Two cast aluminium boxes at the robot's base hold its connections and electronics. Each needs a lid, 800 a year in all.

The box's mouth is a milled face, 224 × 204 mm outside with 14 mm corners, and its wall is 6 mm thick. From the centre of the mouth, four M5 threads lie at ±101 mm and ±91 mm. The joint is bedded in sealant, for IP64.

There is 400 V inside one of the boxes, so the lid must be earthed through the box without a wire of its own. People lean on it: 300 N in the middle may not bend it by more than 2 mm. Electricians will take it off now and then with a hex key. Welding dust settles on everything there.

The milled mouth is flat, so a flat sheet closes it. A folded or cast lid would add work and seal no better.

I laser-cut it from 3 mm aluminium 5052-H32, to the box's outline of 224 × 204 mm with 14 mm corners. It then covers the whole rim and leaves no ledge. Aluminium on an aluminium box also avoids a corroding pair of metals at the joint.

With 300 N in the middle of the 212 × 192 mm opening, the sheet bends by about 0.013 × 300 × 192² / 173,000 = 0.8 mm.

Four 5.5 mm holes take the M5 screws at ±101 and ±91 mm. The outside is powder-coated, but the rim and the screws' seats are masked. Bare metal there connects the lid to the earthed box through its screws.

CAD program (CadQuery, mm):

```python
"""Box lid."""

import cadquery as cq


def corners(x, y):
    return [(x, y), (-x, y), (-x, -y), (x, -y)]


CLEARANCE = {3: 3.4, 4: 4.5, 5: 5.5, 6: 6.6, 8: 9, 10: 11, 12: 13.5, 16: 17.5}
BOX_WIDE = 224
BOX_HIGH = 204
LID_SHEET = 3

lid = (
    cq.Workplane("XY")
    .rect(BOX_WIDE, BOX_HIGH)
    .extrude(LID_SHEET)
    .edges("|Z")
    .fillet(14)
)

# clearance holes
result = (
    lid.faces(">Z")
    .workplane(origin=(0, 0, LID_SHEET))
    .pushPoints(corners(BOX_WIDE / 2 - 11, BOX_HIGH / 2 - 11))
    .hole(CLEARANCE[5])
)
```
